Three of these planets carry the full output torque of a small servo gearbox, at 4,500 pieces a year.
- Each runs 16.8 mm from the gearbox axis, between a sun of 24 teeth and a fixed ring of 72, module 0.7, 20°.
- It turns on a hardened 8.125 mm pin with a full set of twenty loose needles, 1.5 mm across and 9.8 mm long, which run directly in the planet.
- A thrust disc and a washer stand 10.2 mm apart on its two sides.
- Load on the pin: 1,390 N at peak and 873 N steadily, at 450 rpm; half of it acts at each mesh. The direction reverses.
- Backlash should be small, and the grease is never renewed.

With the sun at 24 teeth and the centre distance at 16.8 mm, the planet also has 24 teeth. Its width is 10 mm, which leaves 0.2 mm of play between disc and washer.

Each tooth takes 694 N from the sun on one side and from the ring on the other, so its root bends both ways at about 300 MPa. The bore is a needle raceway too. Both call for a hard skin over a tough core: 16MnCr5, hobbed, case-hardened, then ground in the bore and polished.

The bore is 8.125 + 2 x 1.5 + 0.01 = 11.135 mm, so the needles have 0.01 mm of play. Under the tooth roots 1.96 mm of wall remains, about 2.8 modules. The teeth are only 0.02 mm thin, to keep backlash low. Chamfers on the tips and in the bore help the planet into mesh and the needles into place.

The part in build123d (millimetres):

```python
"""Second planet."""

from math import acos, cos, pi, radians, sin, tan
from types import SimpleNamespace as Sizes
from build123d import *

LEAD_IN = 0.5
EDGE = 0.3
END_PLAY = 0.2  # of each planetary stage
B16003 = Sizes(bore=17, d=35, width=8, inner=20.5, outer=32, balls=10, ball=4.5)  # inner, outer: where the seals end
B6903 = Sizes(bore=17, d=30, width=7, inner=20.5, outer=27, balls=11, ball=3.5)
MODULE, PRESSURE_ANGLE, THINNING, PLANETS = 0.7, 20, 0.02, 3
RING_TEETH = 72
FIRST = Sizes(sun=18, planet=27, width=8, hole=8)  # hole: bored for a planet pin
SECOND = Sizes(sun=24, planet=24, width=10, hole=8.1)  # a full set of needles just closes round this pin
PIN_PRESS = 0.025
PIN_FLOOR = 0.6
NEEDLE_D, NEEDLE_PLAY, NEEDLE_END_PLAY = 1.5, 0.01, 0.2
WASHER = 0.3
DISC = 0.5
CARRIER_D, CARRIER = 47, 4.7
SPIGOT_END_AT = 43.4
MOUNT_FACE_AT = 94.5
PILOT = 3
OUTER_BEARING_SUNK = 2.5  # under the pilot's face
SHOULDER = 0.5
SPACER = 2.5
FIRST.disc_at = SPIGOT_END_AT
SECOND.disc_at = FIRST.disc_at + DISC + END_PLAY + FIRST.width + WASHER + CARRIER
for stage in (FIRST, SECOND):
    stage.at = stage.disc_at + DISC + END_PLAY
    stage.carrier_at = stage.at + stage.width + WASHER
    stage.needle = stage.width - NEEDLE_END_PLAY
    stage.pin_circle = MODULE * (stage.sun + stage.planet)
    stage.ratio = 1 + RING_TEETH / stage.sun
OUTPUT_SHIM_AT = MOUNT_FACE_AT + PILOT - OUTER_BEARING_SUNK
OUTER_BEARING_AT = OUTPUT_SHIM_AT - B16003.width
FLANGE_STEP_AT = OUTER_BEARING_AT - SPACER  # step and spacer are equally long, so the bearings keep their own play
INNER_BEARING_AT = FLANGE_STEP_AT - B6903.width
SECOND_CARRIER = INNER_BEARING_AT - SHOULDER - SECOND.carrier_at
for stage, thickness in ((FIRST, CARRIER), (SECOND, SECOND_CARRIER)):
    stage.seat = thickness - PIN_FLOOR
    stage.pin_d, stage.pin = stage.hole + PIN_PRESS, stage.width + WASHER + stage.seat
    stage.needle_circle = stage.pin_d + NEEDLE_D + NEEDLE_PLAY / 2
    stage.bore = stage.pin_d + 2 * NEEDLE_D + NEEDLE_PLAY


def polar(radius, angle):
    return radius * cos(angle), radius * sin(angle)


def bolt_circle(diameter, count, start=0):
    return [polar(diameter / 2, radians(start + 360 * k / count)) for k in range(count)]


FIRST.pins, SECOND.pins = bolt_circle(FIRST.pin_circle, PLANETS), bolt_circle(SECOND.pin_circle, PLANETS)


def half_section(corners):
    """The half section of a round piece, from (diameter, z) corners."""
    return Face(Wire.make_polygon([(d / 2, 0, z) for d, z in corners]))


def lead_in(diameter, z, way, edge=LEAD_IN, stock=0):
    """The chamfer at which a diameter begins (way 1) or ends (way -1). In a bore, edge and grinding stock are negative."""
    return [(diameter - 2 * edge, z), (diameter + stock, z + way * abs(edge + stock / 2))][::way]


def rod_corners(diameter, length, edge=EDGE, start=0, stock=0):
    """A diameter with both ends chamfered."""
    return lead_in(diameter, start, 1, edge, stock) + lead_in(diameter, start + length, -1, edge, stock)


def solid_section(outside):
    return half_section([(0, outside[0][1]), *outside, (0, outside[-1][1])])


def tip_d(teeth):
    return MODULE * (teeth + 2)


def half_tooth(radius, teeth, module, thinning):
    """Half the angle that an involute tooth takes at this radius."""
    pitch_r, pressure = module * teeth / 2, radians(PRESSURE_ANGLE)
    roll = acos(min(1, pitch_r * cos(pressure) / radius))
    return (pi * module / 2 - thinning) / (2 * pitch_r) + tan(pressure) - pressure - tan(roll) + roll


def flank(teeth, inner_d, outer_d, thinning):
    """(radius, half angle) along one flank, outward."""
    radii = [(inner_d + (outer_d - inner_d) * share) / 2 for share in (0, 0.15, 0.4, 0.7, 1)]
    return [(r, half_tooth(r, teeth, MODULE, thinning)) for r in radii]


def toothed_outline(teeth, side, root_d, top_d=None):
    """Teeth with this flank, the first on +x; with top_d, an arc rounds them off beyond the flank."""
    pitch, edges = 2 * pi / teeth, []
    (foot_r, foot), top_r = side[0], top_d / 2 if top_d else side[-1][0]
    for k in range(teeth):
        up = [Vector(polar(r, k * pitch - half)) for r, half in side]
        down = [Vector(polar(r, k * pitch + half)) for r, half in reversed(side)]
        edges += [Edge.make_spline(up), Edge.make_three_point_arc(up[-1], polar(top_r, k * pitch), down[0]), Edge.make_spline(down),
                  Edge.make_three_point_arc(down[-1], polar(root_d / 2, (k + 0.5) * pitch), polar(foot_r, (k + 1) * pitch - foot))]
    return Face(Wire(edges))


def spur_outline(teeth):
    base_d = MODULE * teeth * cos(radians(PRESSURE_ANGLE))
    return toothed_outline(teeth, flank(teeth, base_d, tip_d(teeth), THINNING), MODULE * (teeth - 2.5))


def tip_chamfer_section(diameter, z, way):
    """Takes the corner off the teeth at the face z, so that they slide into mesh; way points into the gear."""
    return half_section([(diameter - 2 * EDGE, z), (diameter + 2 * EDGE, z), (diameter + 2 * EDGE, z + way * 2 * EDGE)])


def spur_gear(teeth, width):
    with BuildPart() as gear:
        extrude(spur_outline(teeth), width, dir=(0, 0, 1))
        revolve(tip_chamfer_section(tip_d(teeth), 0, 1), Axis.Z, mode=Mode.SUBTRACT)
        revolve(tip_chamfer_section(tip_d(teeth), width, -1), Axis.Z, mode=Mode.SUBTRACT)
    return gear.part


FIRST.turn, SECOND.turn = 0, 180 / (SECOND.sun + RING_TEETH)
stage = SECOND

with BuildPart() as planet:
    add(spur_gear(stage.planet, stage.width))
    revolve(solid_section(rod_corners(stage.bore, stage.width, -EDGE)), Axis.Z, mode=Mode.SUBTRACT)

result = planet.part
```
